A survey boat's battery bay needs a lift-off lid that keeps out hose jets and waves; we build 150 boats a year for outdoor use in salt water. It closes over a raised coaming. Measured from the middle of the coaming's aft edge, that is 354 mm wide at the back, 342 wide at 133 ahead and 87 wide at the nose, 290 ahead, with corner radii of 40, 115 and 75 mm and sides leaning in 5°. A 12 mm thick foam seal lies on the coaming's rim and should be squeezed to about 7.5 mm. Five quarter-turn latches with 16 mm bodies hold the lid down, at 128 mm either side and 33 ahead, 81.5 either side and 191 ahead, and on the centreline 257 ahead. A 5 mm ABS frame, bonded under the lid just inside the seal, keeps it flat between them. A camera overhangs the aft edge, so stay within 20 mm above the rim.

The lid is a shallow tray of 2.6 mm ASA, vacuum-formed: the material stands the sun, and a simple tool is enough for 150 a year. Its outline follows the coaming 5 mm outside it, which makes it 364 mm wide and 300 long. After the wall, 2.4 mm of clearance is left all round, so a formed lid still drops over a formed coaming.

The skirt hangs 7 mm below the rim, so a jet of water can't strike the seal straight on. The underside stands 7.4 mm above the rim, which squeezes the 12 mm foam by 38%. That holds all round only with the frame bonded in: the foam would bow the bare sheet upward between the aft latches, which are 256 mm apart. The top is only 10 mm above the rim, well under the camera.

The sides lean 5°, parallel to the coaming, and that is also the draft for forming. The top edge has a 7 mm radius. Five 16.5 mm holes take the latch bodies.

The part in FreeCAD (millimetres):

```python
"""Hatch, in the boat's coordinates: y points ahead and z up. The middle of the coaming's aft edge is at x = 0, y = 605, and its rim at z = 305."""

import math
import FreeCAD as App
import Part
from FreeCAD import Vector

SIDES = (1, -1)  # starboard, port
WALL = 2.6
HATCH_LINE = [(182, 600, 45), (176, 740, 120), (46, 900, 80)]  # x, y and radius of its corners
HATCH_TOP, HATCH_SKIRT, HATCH_DRAFT, HATCH_R = 315, 298, 5, 7
LATCH_INSET = 38
LATCH_X = 128
LATCH_HOLE = 16.5


def latch_places():
    aft, (shoulder, nose) = HATCH_LINE[0][1], (Vector(x, y, 0) for x, y, _ in HATCH_LINE[1:])
    along = (nose - shoulder).normalize()
    fore = (shoulder + nose) * 0.5 + Vector(-along.y, along.x, 0) * LATCH_INSET
    return [(s * x, y) for x, y in ((LATCH_X, aft + LATCH_INSET), (fore.x, fore.y)) for s in SIDES] + [(0, nose.y - LATCH_INSET)]


LATCH_POINTS = latch_places()


def drilled(x, y, d, depth):
    return Part.makeCylinder(d / 2, depth + 1, Vector(x, y, HATCH_TOP - depth))


def hatch_outline(inset=0, z=0):
    corners = HATCH_LINE + [(-x, y, radius) for x, y, radius in HATCH_LINE[::-1]]
    points = [Vector(x, y, z) for x, y, _ in corners]
    count = len(points)

    # outward normal of the side that starts at each corner
    normals = []
    for i in range(count):
        along = (points[(i + 1) % count] - points[i]).normalize()
        normals.append(Vector(along.y, -along.x, 0))

    # the inset keeps the centres of the corner arcs and shortens their radii
    arcs = []
    for i in range(count):
        radius = corners[i][2]
        before, after = normals[i - 1], normals[i]
        middle = (before + after).normalize()
        centre = points[i] - middle * (radius / middle.dot(before))
        arcs.append([centre + n * (radius - inset) for n in (before, middle, after)])

    edges = []
    for i in range(count):
        edges.append(Part.Arc(*arcs[i]).toShape())
        edges.append(Part.LineSegment(arcs[i][2], arcs[(i + 1) % count][0]).toShape())
    return Part.Wire(edges)


def hatch_body(inset, bottom, top, radius):
    """The drafted form of the hatch or its coaming; inset is measured at the hatch's lower edge."""
    slope = math.tan(math.radians(HATCH_DRAFT))
    outlines = [hatch_outline(inset + (z - HATCH_SKIRT) * slope, z) for z in (bottom, top)]
    body = Part.makeLoft(outlines, True, True)
    return body.makeFillet(radius, [e for e in body.Edges if e.CenterOfMass.z > top - 0.01])


hatch = hatch_body(0, HATCH_SKIRT, HATCH_TOP, HATCH_R)
hatch = hatch.cut(hatch_body(WALL, HATCH_SKIRT - 2, HATCH_TOP - WALL, HATCH_R - WALL))
for x, y in LATCH_POINTS:
    hatch = hatch.cut(drilled(x, y, LATCH_HOLE, WALL + 1))

result = hatch
Part.show(result)
```
